- Lid and load floor of a delivery robot, under a separate tread plate.
- Datum: x from the midline, y rearward from the body's middle.
- Rests on four flat beams, 40 mm wide, at y -228, -42, 144 and 330, with M5 nuts at x ±222 on each. The beam at y -42 is welded to the lid and lifts off with it. Beside the mast's foot the lid also lies on the mast's beam, level with the others, from y -343 to -269 and out to x ±180; rubber pads at x ±242 bear its sides.
- A mast stands at the front on a foot 240 mm wide, from y -351 to -277. It stays in place when the lid comes off.
- The shell's rim leaves 517 x 727 mm, from y -353 to 374, with corners of about 36 mm radius.
- The tread plate covers everything behind y -252.
- Load: 300 kg spread over 516 x 626 mm.
- Lifted by hand to reach the battery; rails underneath reach out to x 177.
- 500 a year.

Between two beams the panel spans about 150 mm. 300 kg over the deck is 0.009 N/mm², which bends a 2 mm steel sheet to under 40 MPa even without help from the tread plate. So 2 mm S235 is enough, laser-cut flat, and it takes the weld of its beam.

The outline is 516 x 726 mm and follows the rim. The mast decides the front: a notch 243 mm wide, open forward, clears the foot by 1.5 mm on each side. The lid can then rise a little, slide back past the mast and lift away.

Two hand slots of 32 x 110 mm lie at x ±200, outside the rails and between two beams, where fingers have room. The tread plate hides them in use. The eight screw holes are 6.5 mm for M5, since the beams are welded.

The model, in CadQuery:

```python
"""Top panel. The lid: it is notched round the mast's foot, and lifts off by its hand slots once the tread plate is off."""

from math import radians, tan
import cadquery as cq

SIDES = (1, -1)


def both(x, *ys):
    """Points on the left side, then their twins on the right."""
    return [(side * x, y) for side in SIDES for y in ys]


LENGTH, WIDTH, CORNER_R = 792, 560, 58
SHELL_DRAFT = 1.5
SKIRT_Z = 22
DECK_Z = 328
BROW_Y, BROW_BOW = -374, 7
SHEET_T = 2
PANEL_INSET = 14
DECK_HOLE = 6.5
STUD_PITCH = (37, 31)
STUD_Y = -228
BEAM_ROWS = [STUD_Y + 6 * k * STUD_PITCH[1] for k in range(4)]
HAND_SLOT, HAND_SLOTS = (32, 110, 15), both(200, 40)  # under the tread plate
DECK_SCREWS = both(6 * STUD_PITCH[0], *BEAM_ROWS)
FOOT, FOOT_Y = (240, 74, 6), -314


def windows(points, width, height, corner_r):
    """Cutters for openings with rounded corners, as deep as the sheet."""
    return (
        cq.Workplane("XY")
        .pushPoints(points)
        .rect(width, height)
        .extrude(SHEET_T)
        .edges("|Z")
        .fillet(corner_r)
    )


half, rear = WIDTH / 2, LENGTH / 2
shrink = PANEL_INSET + (DECK_Z - SKIRT_Z) * tan(radians(SHELL_DRAFT))

result = (
    cq.Workplane("XY")
    .moveTo(half, BROW_Y + BROW_BOW)
    .lineTo(half, rear)
    .lineTo(-half, rear)
    .lineTo(-half, BROW_Y + BROW_BOW)
    .threePointArc((0, BROW_Y), (half, BROW_Y + BROW_BOW))
    .close()
    .offset2D(-shrink)
    .extrude(SHEET_T)
    .edges("|Z")
    .fillet(CORNER_R - shrink)
    .faces(">Z")
    .workplane(origin=(0, 0, 0))
    .pushPoints(DECK_SCREWS)
    .hole(DECK_HOLE)
    .cut(windows(HAND_SLOTS, *HAND_SLOT))
    .cut(windows([(0, FOOT_Y - FOOT[1] / 2)], FOOT[0] + 3, 2 * FOOT[1] + 3, 6))
    .edges("|Z")
    .edges("<Y")
    .fillet(3)
)
```
